Six hundred of these wheels a year pull the chains of a slow pallet conveyor. Positions along the axis are from the chain's centreline.

- Chain: ISO 606 No. 40, pitch 12.7, rollers 7.92, inner width 7.95. Its pins run 44.6 from the axis. Plastic covers on it have legs that start 9.2 from the centreline and reach in to a radius of 38.4.
- Shaft: 19.98 across, with a 6 × 6 × 20 round-ended key sunk 3.5. A shoulder stands at 13 on one side and a circlip at 13.1 on the other.
- Steel plates stand 20 away on both sides.

The wheel turns at 16.5 rpm. A jammed chain can put 60 N m on it, or 1.35 kN at the chain. The chain is lightly oiled; the hall is dry.

A pin radius of 44.6 at 12.7 pitch means 22 teeth. They must stand in the middle of a hub 26 wide, between shoulder and circlip. A catalogue wheel with its hub on one side doesn't give that, so the wheel is made: turned from C45, teeth milled, keyway broached, blackened. At 16.5 rpm and this pull the teeth stay unhardened.

Teeth are 7.2 wide, to enter the 7.95 between the plates. They are 96 across the tips and taper by 1.5 a side over the outer 6 mm, which guides the chain on.

The hub is 38 across, well inside the covers' legs, and leaves 6.2 of steel over the keyway. The bore is 20, with 0.5 chamfers.

The key bears over 14 × 2.5 mm at 10 mm radius: 60 N m gives 6,000 N, or 171 MPa, which C45 bears.

The model, in build123d:

```python
"""Drive sprocket."""

import math
from build123d import *

PITCH = 12.7
ROLLER_D = 7.92
TEETH = 22
TOOTH_W = 7.2
TIP_D = 96
TOOTH_TAPER = (6, 1.5)
FLANK_SWEEP = 16
PITCH_R = PITCH / 2 / math.sin(math.pi / TEETH)
DRIVE_HUB_D = 38
DRIVE_HUB_W = 26
HUB_FILLET = 1.5
LEAD_IN = 0.5
UNIT_BORE = 20
SPROCKET_BORE = UNIT_BORE  # H7
SPROCKET_KEY = (6, 20, 3.5, 2.8)
KEYWAY_CORNER_R = 0.25  # DIN 6885, in the sprockets' hubs
UPWARD = (Align.CENTER, Align.MIN)


def tooth_gap():
    """The ISO 606 gap for No. 40 chain that lies on +y: left flank, roller seat, right flank."""
    seat, flank = 0.505 * ROLLER_D, 0.12 * ROLLER_D * (TEETH + 2)
    seat_angle = 70 - 45 / TEETH
    with BuildLine():
        root = CenterArc((0, PITCH_R), seat, -90 - seat_angle, 2 * seat_angle)
        left = JernArc(root @ 0, -(root % 0), flank, FLANK_SWEEP)
        right = JernArc(root @ 1, root % 1, flank, -FLANK_SWEEP)
    return left, root, right


def toothed_wheel(hub_d, hub_w):
    taper_h, taper_w = TOOTH_TAPER
    left, root, right = tooth_gap()
    with BuildSketch() as gap:
        with BuildLine():
            add([left, root, right])
            Line(left @ 1, right @ 1)
        make_face()
    with BuildPart() as wheel:
        with BuildSketch(Plane.XZ) as half:
            Polygon((0, 0), (TIP_D / 2, 0), (TIP_D / 2, TOOTH_W / 2 - taper_w), (TIP_D / 2 - taper_h, TOOTH_W / 2), (0, TOOTH_W / 2), align=None)
            Rectangle(hub_d / 2, hub_w / 2, align=Align.MIN)
            fillet(half.vertices().sort_by_distance((hub_d / 2, TOOTH_W / 2))[0], HUB_FILLET)
            chamfer(half.vertices().sort_by_distance((hub_d / 2, hub_w / 2))[0], LEAD_IN)
            mirror(about=Plane.XZ)
        revolve(axis=Axis.Z)
        with BuildSketch():
            with PolarLocations(0, TEETH):
                add(gap.sketch)
        extrude(amount=TOOTH_W, both=True, mode=Mode.SUBTRACT)
    return wheel.part


def rims(builder, d):
    """The round edges of that diameter, from the lowest up."""
    return builder.edges().filter_by(GeomType.CIRCLE).filter_by(lambda edge: math.isclose(edge.radius, d / 2)).sort_by(Axis.Z)


key_w, _, _, key_depth = SPROCKET_KEY
with BuildPart() as sprocket:
    add(toothed_wheel(DRIVE_HUB_D, DRIVE_HUB_W))
    Hole(SPROCKET_BORE / 2)
    chamfer(rims(sprocket, SPROCKET_BORE), LEAD_IN)
    with BuildSketch():
        RectangleRounded(key_w, SPROCKET_BORE / 2 + key_depth, KEYWAY_CORNER_R, align=UPWARD)  # DIN 6885
    extrude(amount=DRIVE_HUB_W / 2, both=True, mode=Mode.SUBTRACT)

result = sprocket.part
```
